We need the emblem that makes a toy robot's chest read as a chest. It sits on the rim of a tray, at z = 14.2 above the ground, with y = 0 at the tray's hinge and the tray reaching forward to about y = −37. The tray has two 2.05 mm holes, 2.9 deep, at x = 0, y = −22 and −29, and its rim is 9.75 mm either side of the middle as far as y = −15.8, then narrows. When the toy is folded the robot's head pokes through the tray: it reaches forward to y = −18.3 and is 14.4 mm wide over its ears. Catches come in to x = ±7.3 between y = −25.4 and −21.8, and nothing may rise above z = 17.5. The only loads are knocks and picking fingers, on 100,000 toys a year.

An emblem in its own colour is best made as its own piece: moulded in ABS, painted gold on its face and edges and cemented on, it needs no masking on the tray. Its back and pegs sit in the spraying jig and stay bare: cement on paint holds no better than the paint does, and a coat of 0.025 mm would fill the 0.05 mm of play that the pegs have in their holes.

The head decides the outline. The plate is a V whose two arms pass the head at x = ±7.5, 0.3 mm outside its ears, and join ahead of it at y = −18.8. At the catches it is no wider than 6.5 mm a side.

The plate is 1.3 mm thick. A raised centre and a small stud bring it to z = 16.8, and two slanting grooves in each arm give it relief. Everything on the face draws one way and the flat back is the parting plane.

Two pegs, 2.0 mm across and 2.6 long, fit the tray's holes. The second one keeps the V straight while the cement sets.

The model, in CadQuery:

```python
"""Chest plate."""

import math
import cadquery as cq

WALL = 1.3
PEG_D = 2.0
PEG_LENGTH = 2.6
CHEST_TOP = 14.2
PLATE = [(0, -18.8), (4.5, -18.8), (6.5, -16), (7.5, -12), (7.5, -3), (10.2, -3), (10.2, -15.6), (6.5, -21.4), (5.3, -26), (2.9, -26), (2.6, -29.5), (1.6, -32.7), (0, -32.7)]
PLATE_PEGS = [(0, -22), (0, -29)]


def whole(half):
    return [*half, *((-x, y) for x, y in reversed(half) if x)]


def outline(w, points, inset=0.0):
    """A closed clockwise outline at height w, moved inward by inset."""
    spots = [cq.Vector(x, y, w) for x, y in points]
    corners = []
    for k, p in enumerate(spots):
        come = (p - spots[k - 1]).normalized()
        go = (spots[(k + 1) % len(spots)] - p).normalized()
        inward = cq.Vector(come.y + go.y, -come.x - go.x, 0)
        corners.append(p + inward * (inset / (1 + come.dot(go))))
    return cq.Wire.makePolygon(corners, close=True)


def tiers(points, levels):
    return cq.Solid.makeLoft([outline(w, points, step) for w, step in levels], True)


top = CHEST_TOP + WALL
plate = cq.Workplane(obj=tiers(whole(PLATE), [(CHEST_TOP, 0), (top - 0.4, 0.02), (top, 0.35)]))

boss = (
    cq.Workplane("XY", origin=(0, -26.1, top - 0.2))
    .rect(4.6, 6.6)
    .workplane(offset=1.1)
    .center(0, 1.2)
    .rect(3.4, 3.4)
    .loft(ruled=True)
)
stud = cq.Solid.makeCone(
    1.2, 1.2 - 0.8 * math.tan(math.radians(20)), 0.8, cq.Vector(0, -24.9, top + 0.5), cq.Vector(0, 0, 1)
)
plate = plate.union(boss).union(cq.Workplane(obj=stud))

for y in (-4.2, -8):
    slot = (
        cq.Workplane("XY", origin=(0, 0, top - 0.3))
        .polyline([(8.2, y), (9.6, y - 1.4), (9.6, y - 2.2), (8.2, y - 0.8)])
        .close()
        .extrude(1.3)
    )
    plate = plate.cut(slot).cut(slot.mirror("YZ"))

pegs = (
    cq.Workplane("XY", origin=(0, 0, CHEST_TOP - PEG_LENGTH))
    .pushPoints(PLATE_PEGS)
    .circle(PEG_D / 2)
    .extrude(PEG_LENGTH + 0.3)
)

result = plate.union(pegs)
```
